Job: carry a winch's right-angle gearbox, with its motor, on the open end of a round coupling housing, and keep gearbox and drum shaft in line.

Both interfaces share the shaft's axis:
- Housing: outside 132 mm, bore 112, four M4 threads on a 120 circle at 45°.
- Gearbox: pilot 52 mm, 4 long; flange 72 square, four holes for M5 screws on an 80 circle at 45°. The screws are driven from the gearbox's side.
- The coupling takes up small errors but no lasting offset.
- Torque up to 70 N m. Gearbox and motor together weigh about 4.2 kg and hang out to one side.
- Outdoors. Two pieces a year.

Alignment matters most, and both neighbours are round, so this is a turned disc of 6061-T6 with a pilot for each. A spigot of 111.96 mm, 2 mm long, enters the housing's bore. A 52 mm bore takes the gearbox's pilot.

The disc is 132 mm across, flush with the housing, and 10 mm thick. With the spigot, each M5 thread runs through 12 mm of aluminium, 2.4 times its diameter.

The two screw circles do not interfere. The M4 heads on the 120 circle lie outside the gearbox's square flange, so the plate is screwed to the housing first and the gearbox then goes on from the same side.

At 70 N m each M5 takes 70 / 0.040 / 4 = 440 N, and each M4 takes 70 / 0.060 / 4 = 290 N. Both are small beside the screws' clamping force.

CAD program (FreeCAD, mm):

```python
"""Gearbox plate."""

from math import cos, radians, sin

import FreeCAD as App
import Part
from FreeCAD import Vector

CLEAR = {3: 3.4, 4: 4.5, 5: 5.5, 6: 6.6, 8: 9.0, 10: 11.0}
FIT = 0.04
LEAD_IN = 0.5
BELL_D = 132
BELL_WALL = 10
BELL_RIM_PCD = 120
GEAR_PLATE_T = 10
GEAR_PILOT = 52
GEAR_PCD = 80


def polar(radius, angle):
    return radius * cos(radians(angle)), radius * sin(radians(angle))


def ring(pcd, count, start=0):
    return [polar(pcd / 2, start + 360 * k / count) for k in range(count)]


def on(z, points):
    return [Vector(x, y, z) for x, y in points]


def chamfered(corners):
    """A turned outline (r, z); a third number chamfers that corner."""
    points = []
    for k, corner in enumerate(corners):
        here = Vector(corner[0], 0, corner[1])
        if len(corner) == 2:
            points.append(here)
            continue
        for other in (corners[k - 1], corners[(k + 1) % len(corners)]):
            along = Vector(other[0], 0, other[1]) - here
            points.append(here + along.normalize() * corner[2])
    return points


def half_section(corners):
    points = chamfered(corners)
    return Part.Face(Part.makePolygon(points + points[:1]))


def drilled(places, d, depth):
    return [Part.makeCylinder(d / 2, depth, p - Vector(0, 0, depth)) for p in places]


BELL_IN = BELL_D / 2 - BELL_WALL
GEARBOX_PLATE = [
    (GEAR_PILOT / 2, -2, LEAD_IN),
    (BELL_IN - FIT / 2, -2, LEAD_IN),
    (BELL_IN - FIT / 2, 0),
    (BELL_D / 2, 0, LEAD_IN),
    (BELL_D / 2, GEAR_PLATE_T, 2),
    (GEAR_PILOT / 2, GEAR_PLATE_T, LEAD_IN),
]

plate = half_section(GEARBOX_PLATE).revolve(Vector(0, 0, 0), Vector(0, 0, 1), 360)
holes = drilled(on(GEAR_PLATE_T, ring(BELL_RIM_PCD, 4, 45)), CLEAR[4], GEAR_PLATE_T)
holes += drilled(on(GEAR_PLATE_T, ring(GEAR_PCD, 4, 45)), 5, GEAR_PLATE_T + 2)

result = plate.cut(holes)
Part.show(result)
```
